Design the right side of a small toy car: door, wing and bumper corner in one, which swings 50° nose-down from the cab as a robot's arm. From the shoulder axis and the end face of the cab's 3.5 mm boss, a rivet gives a 2.1 x 2.7 mm shoulder under a 3 mm head. A 10 mm wheel turns 6.8 mm ahead and 7.3 mm below, on a like rivet (1.5 mm shank) seated 2.25 mm outboard. A guide folds the arm by pushing 1.6 mm behind and 5 mm below. A spring 4.25 mm across surrounds the boss and pushes the arm 3.9 mm from the axis, up and rearward at 115°. Travel ends on a ledge under the door's roof and on a 2.4 mm peg, 4.4 mm out at 42° below forward. The cab's side lies 1.8 mm inboard. A finger pushes any tip with 10 N; room is 20 mm behind, 19 ahead, 10 above and below. Yearly need: 200,000.

All the axes run across the car, so I mould the arm in ABS and draw it sideways: the rivet bores, heel and spring peg then need no slides. Door and wing are shells with 1.4 mm walls.

The shoulder eye is 2.55 mm long, which leaves 0.15 mm of end play, and its bore is 2.18 mm, since a looser fit would show at the door's edge. The rivet's head sits in a 4.4 mm recess. Inside, a 4.9 mm pocket clears the spring, which bears on a 1.2 mm peg.

A 2.2 mm round heel runs on the guide, and a 1.4 mm rib ties it to the wheel's 3.6 mm boss. The underside of the wing's roof is notched to fit the stop peg.

The door's tail is the weak spot. There 10 N acts 21.3 mm from the shoulder, or 213 N mm, and puts 48 N on the peg. The slender door and the shoulder's web are at their limit and need a test.

The model, in build123d:

```python
"""Right arm, as it lies shut on the car.

x runs forward from the rear axle, z up from the floor, w outward from the car's middle (w = -y).
The shoulder axis is at x = 22.2, z = 12.3, and the cab's boss ends at w = 8.7.
"""

from functools import cache
from math import atan2, cos, degrees, dist, radians, sin
from build123d import *

WALL = 1.4
DRAFT = 0.7
END_PLAY = 0.1
CLOSE_PLAY = 0.08  # on the diameter of the shoulder's bore, to keep the door flush
LEAD_IN, END_CHAMFER = 0.2, 0.12  # of bores and of shafts
EDGE = 0.3
FRONT_AXLE = (29, 5)
SHOULDER = (22.2, 12.3)
SHOULDER_SWING = 50
RIVET_SHOULDER_D, RIVET_SHOULDER, RIVET_D, RIVET_SHANK = 2.1, 2.7, 1.5, 3.6  # pressed until its shoulder seats on the boss
RIVET_GRIP, RIVET_LEAD_IN, RIVET_BORE = 0.03, 0.1, RIVET_SHANK + 0.2
RIVET_SEAT = RIVET_SHOULDER - END_PLAY  # from the face under a rivet's head to its boss
RIVET_EYE = RIVET_SEAT - END_PLAY / 2  # the length of what turns on it
CAB_ROOF = 21.4
SHOULDER_BOSS_D, SHOULDER_WEB_W = 3.5, 9.5
STOP_ORBIT, STOP_ANGLE, STOP_PEG_D, STOP_W = 4.4, -42, 2.4, 8  # the open arm's wing lands on this peg
SPRING_PEG_ORBIT, SPRING_PEG_ANGLE, SPRING_PEG_D, SPRING_PEG_W = 3.9, 115, 1.2, 7.3
WING_W, DECK_Z = 12, 11.85
ARM_SIDE = [(2.9, CAB_ROOF + 0.01, 0.6), (20, 11.95, 3.4), (20.1, 7), (21.3, 5.7), (25, 5.7), (29, DECK_Z - WALL), (41, DECK_Z - WALL), (41, CAB_ROOF + 0.01)]
ARM_INNER = [(0, 8.55), (14.1, 8.55), (14.1, 7.15), (24.5, 7.15), (36, 5.25), (42, 5.15), (42, 14), (0, 14)]
DOOR = [(0, 11, 15.2), (20, 11, 15.2), (20, 9.35, CAB_ROOF)]
DOOR_BEVEL = [(4.5, 9.2, 20.5), (13.5, 10.55, 15.55), (13.7, 10.8, 15.95)]  # along its slanted lower edge
QUARTER_LIGHT = [(24.4, 7.15, 15.2), (23.3, 11, 15.2), (22.3, 7.15, CAB_ROOF)]
WING_TOP = [(24, 7.2, 15.5), (24, 11, 15.3), (35.6, 5.2, 14.7)]
WING_BEVEL = [(14, 11, 15.4), (31, 11.5, 14.9), (14, 12, 14.6)]
LAMP_FACE = [(29.9, 11.9, 14.9), (35.6, 5.2, 14.7), (31.1, 11.9, 12)]
LAMP_SHELF = ((31, 34.8), (5, 11))
SIDE_WINDOW = [(20.5, 20, 0.3), (22.1, 16.1, 0.4), (15.1, 16, 0.3), (13.2, 17.4, 0.3), (12.8, 20, 0.3)]
QUARTER_PANE = [(7.4, 15.8, 0.2), (10.4, 15.8, 0.3), (9.4, 19.7, 0.5), (7.4, 19.7, 0.2)]  # (w, z)
LAMP, LAMP_RISE = [(30.15, 14.65, 0.5), (35.15, 14.5, 0.5), (35.9, 12.3, 0.5), (31.1, 12.1, 0.5)], 0.4
DOOR_VENTS, WING_VENTS = ((10.9, 19.2), 2.1, 0.8, 9.95), ((27, 13.7), 2.7, 0.9, WING_W)  # middle, length, pitch, w
VENT_WIDTH, VENT_DEPTH, PANE_RISE, PANE_BEVEL = 0.5, 0.3, 0.2, 20
SHOULDER_RECESS_D, SHOULDER_SEAT_W, SHOULDER_ROOM_D = 4.4, 11.3, 4.9
FLARE_W, FRONT_ARCH_R, WELL_W = 12.5, 5.8, (9.3, 10.3)
FLARE = [(21.2, 6.2), (25.8, DECK_Z, 0.4), (34.8, DECK_Z - 0.1), (34.8, 6.2), (22.4, 5.4)]
WELL_BACK = [FLARE[-1], (26.1, 11.3), (34.7, 11.3), (34.7, 6), (30.5, 3.2, 2), (27.5, 3.2, 2), (25.5, 4.6)]
HEEL, HEEL_D = (21.45, 6.7), 2.2  # bears on the guide that folds the arm; a rib ties it to the wheel's boss
WHEEL_BOSS_D, WHEEL_BOSS_W = 3.6, 7.75
BUMPER_Z, BUMPER_STEP = (5.8, 7.5, 9.2, DECK_Z), 0.25
BUMPER = [(34.5, 5.2), (34.5, 12.8), (36.1, 12.9, 0.6), (38.2, 9.7, 12), (39.75, 6.1, 0.5), (38.6, 5.2)]
BUMPER_ROOM = [(35.7, 4), (35.8, 8.3), (36.8, 8.3), (37.4, 6.6), (37.5, 4)]
WHEEL_SEAT_W = 13.55


def polar(centre, radius, angle):
    return (centre[0] + radius * cos(radians(angle)), centre[1] + radius * sin(radians(angle)))


def bearing(a, b):
    """The direction from a to b."""
    return degrees(atan2(b[1] - a[1], b[0] - a[0]))


ORIGIN = (0, 0)


def side(w):
    return Plane.XZ.offset(w)


def level(z):
    return Plane.XY.offset(z)


def across(x):
    """The plane at x for outlines given as (w, z); it faces the tail."""
    return Plane((x, 0, 0), x_dir=(0, -1, 0), z_dir=(-1, 0, 0))


def outline(plane, corners):
    points = [corner[:2] for corner in corners]
    anticlockwise = sum(a[0] * b[1] - a[1] * b[0] for a, b in zip(points, points[1:] + points[:1])) > 0
    with BuildSketch(plane) as face:
        Polygon(*(points if anticlockwise else points[::-1]), align=None)
        for u, v, radius in (corner for corner in corners if len(corner) > 2):
            fillet(face.vertices().sort_by_distance((u, v, 0))[0], radius)
    return face.sketch


def plan(z, corners):
    return outline(level(z), [(x, -w, *radius) for x, w, *radius in corners])


def box(us, vs, *radius):
    return [(us[0], vs[0], *radius), (us[1], vs[0], *radius), (us[1], vs[1], *radius), (us[0], vs[1], *radius)]


def disc(plane, centre, d):
    with BuildSketch(plane) as face:
        with Locations(centre):
            Circle(d / 2)
    return face.sketch


def oblong(plane, a, b, d):
    with BuildSketch(plane) as face:
        with Locations(((a[0] + b[0]) / 2, (a[1] + b[1]) / 2)):
            SlotCenterToCenter(dist(a, b), d, rotation=bearing(a, b))
    return face.sketch


def facet(corners, inset=0):
    """The plane through three corners (x, w, z), facing out of the car and set in by inset."""
    a, b, c = (Vector(x, -w, z) for x, w, z in corners)
    normal = (b - a).cross(c - a).normalized()
    return Plane(a, z_dir=normal if normal.dot(a - Vector(20, 0, 9)) > 0 else -normal).offset(-inset)


def drafted(sketch, length, angle=DRAFT):
    """An extrusion whose sides lean in by the angle."""
    start = sketch.face()
    way = start.normal_at() * (1 if length > 0 else -1)
    with BuildPart() as body:
        extrude(start, length)
        draft(body.faces() - body.faces().filter_by(Plane(start)), Plane(start.center(), z_dir=way), angle)
    return body.part


def bore(plane, centre, d, depth, lead=LEAD_IN):
    """A hole with a lead-in, from the plane down into the piece."""
    r = d / 2
    with BuildPart() as hole:
        revolve(outline(Plane.XZ, [(0, 0), (r + lead, 0), (r, -lead), (r, -depth), (0, -depth)]), Axis.Z)
    return plane.location * Pos(*centre) * hole.part


def rivet_bore(w, centre):
    """The hole that grips a rivet's shank, in a boss that ends at w."""
    return bore(side(w), centre, RIVET_D - RIVET_GRIP, RIVET_BORE, RIVET_LEAD_IN)


def outer_edges(builder):
    return builder.faces().sort_by(Axis.Y)[0].edges()


def door_form(inset=0):
    """The upper half of the right arm, or with inset the room in it."""
    with BuildPart() as door:
        extrude(plan(13, box((1, 26), (ARM_INNER[2][1] - inset, 13))), CAB_ROOF - inset - 13)
        split(bisect_by=facet(DOOR, inset), keep=Keep.BOTTOM)
        split(bisect_by=facet(QUARTER_LIGHT, inset), keep=Keep.BOTTOM)
        if not inset:
            fillet([edge for edge in door.edges() if edge.center().Z > 14 and edge.center().X > 2], 0.45)
            split(bisect_by=facet(DOOR_BEVEL), keep=Keep.BOTTOM)
    return door.part


def wing_form(inset=0):
    """The lower half of the right arm, or with inset the room in it."""
    with BuildPart() as wing:
        extrude(plan(5, box((12, 41), (4, WING_W - inset))), 12)
        for corners in (WING_TOP, WING_BEVEL, LAMP_FACE):
            split(bisect_by=facet(corners, inset), keep=Keep.BOTTOM)
        if not inset:
            fillet(wing.faces().sort_by_distance((34, -10, 13))[0].edges().filter_by(lambda edge: edge.center().Z > 6 and edge.center().Y < -5), EDGE)
    return wing.part


def pane(corners, view, face, rise):
    """A bevelled panel that stands on the facet, with these corners as seen in the view."""
    base = facet(face, 0.1)
    seen = [view.from_local_coords(corner[:2]) for corner in corners]
    spots = [base.to_local_coords(point + view.z_dir * (base.origin - point).dot(base.z_dir) / view.z_dir.dot(base.z_dir)) for point in seen]
    with BuildPart() as panel:
        add(drafted(outline(base, [(point.X, point.Y, corner[2]) for point, corner in zip(spots, corners)]), rise + 0.1, PANE_BEVEL))
    return panel.part


def bumper_tier(step):
    bottom, top = BUMPER_Z[2 - step], BUMPER_Z[3 - step]
    back = step * BUMPER_STEP
    with BuildPart() as tier:
        extrude(plan(bottom, [(x - back * (x > BUMPER[0][0]), w - back * (w > 9), *radius) for x, w, *radius in BUMPER]), top - bottom)
        add(drafted(outline(side(BUMPER[0][1] - 0.1), box((30, 42), (BUMPER_Z[0], BUMPER_Z[-1]))), 9), mode=Mode.INTERSECT)
        faces = tier.faces().sort_by(Axis.Z)
        rims = [[edge for edge in face.edges() if edge.center().X > BUMPER[0][0] + 0.1 and edge.center().Y < -BUMPER[0][1] - 0.1] for face in (faces[0], faces[-1])]
        chamfer(rims[0] + rims[1] * (step == 0), BUMPER_STEP - 0.02)
    return tier.part


def vents(middle, length, pitch, w):
    with BuildPart() as slots:
        with BuildSketch(side(w - VENT_DEPTH)):
            with Locations(middle), GridLocations(0, pitch, 1, 2):
                RectangleRounded(length, VENT_WIDTH, 0.15)
        extrude(amount=1)
    return slots.part


@cache
def make_right_arm():
    with BuildPart() as flare:
        add(drafted(outline(side(WELL_W[0]), FLARE), FLARE_W - WELL_W[0]))
        fillet(outer_edges(flare), EDGE)
    with BuildPart() as arm:
        add([door_form(), wing_form()])
        extrude(outline(side(4), ARM_SIDE), 10, mode=Mode.INTERSECT)
        extrude(plan(DECK_Z - WALL, box(*LAMP_SHELF)), WALL - 0.12)
        add([door_form(WALL), wing_form(WALL)], mode=Mode.SUBTRACT)
        add([flare.part, *map(bumper_tier, range(3))])
        extrude(outline(side(WELL_W[0]), WELL_BACK), WELL_W[1] - WELL_W[0])
        with BuildPart(mode=Mode.SUBTRACT):
            extrude(plan(5, BUMPER_ROOM), 8)
            add(drafted(outline(side(4), box((30, 42), (BUMPER_Z[0] + WALL, BUMPER_Z[-1] - WALL))), 9), mode=Mode.INTERSECT)
        add(drafted(disc(side(WELL_W[1]), FRONT_AXLE, 2 * FRONT_ARCH_R), 4, -DRAFT), mode=Mode.SUBTRACT)
        add([pane(SIDE_WINDOW, side(0), DOOR, PANE_RISE), pane(QUARTER_PANE, across(23), QUARTER_LIGHT, PANE_RISE), pane(LAMP, side(0), LAMP_FACE, LAMP_RISE)])
        add([vents(*DOOR_VENTS), vents(*WING_VENTS)], mode=Mode.SUBTRACT)
        extrude(plan(2, ARM_INNER), 22, mode=Mode.INTERSECT)
        extrude(disc(side(SHOULDER_WEB_W), SHOULDER, SHOULDER_ROOM_D), -4, mode=Mode.SUBTRACT)
        extrude(disc(side(WHEEL_BOSS_W), FRONT_AXLE, WHEEL_BOSS_D), WHEEL_SEAT_W - RIVET_SEAT - WHEEL_BOSS_W)
        extrude(disc(side(SHOULDER_SEAT_W), SHOULDER, SHOULDER_BOSS_D), -RIVET_EYE)
        extrude(disc(side(SHOULDER_WEB_W), SHOULDER, SHOULDER_RECESS_D + 0.8), SHOULDER_SEAT_W - SHOULDER_WEB_W)
        extrude(disc(side(WHEEL_BOSS_W), HEEL, HEEL_D), WING_W - WALL + 0.1 - WHEEL_BOSS_W)
        extrude(oblong(side(WHEEL_BOSS_W), HEEL, FRONT_AXLE, WALL), WELL_W[0] - WHEEL_BOSS_W)
        add(on_axis(polar(SHOULDER, SPRING_PEG_ORBIT, SPRING_PEG_ANGLE)) * shaft(SPRING_PEG_D, SPRING_PEG_W, DOOR[0][1] - WALL / 2, EDGE))
        extrude(disc(side(STOP_W + EDGE), polar(SHOULDER, STOP_ORBIT, STOP_ANGLE + SHOULDER_SWING), STOP_PEG_D), -3, mode=Mode.SUBTRACT)
        add(bore(side(WING_W), SHOULDER, SHOULDER_RECESS_D, WING_W - SHOULDER_SEAT_W), mode=Mode.SUBTRACT)
        add(bore(side(SHOULDER_SEAT_W), SHOULDER, RIVET_SHOULDER_D + CLOSE_PLAY, 3, RIVET_LEAD_IN), mode=Mode.SUBTRACT)
        add(rivet_bore(WHEEL_SEAT_W - RIVET_SEAT, FRONT_AXLE), mode=Mode.SUBTRACT)
    return arm.part


def shaft(d, start, end, point=END_CHAMFER):
    with BuildPart() as rod:
        extrude(disc(level(start), ORIGIN, d), end - start)
        chamfer(rod.edges().filter_by(GeomType.CIRCLE), point)
    return rod.part


def on_axis(centre, w=0, turn=0, way=1):
    """The place of a round piece whose z points out to the right (way = 1) or to the left."""
    return Pos(centre[0], -way * w, centre[1]) * Rot(way * 90, 0, 0) * Rot(0, 0, turn)


result = make_right_arm()
```
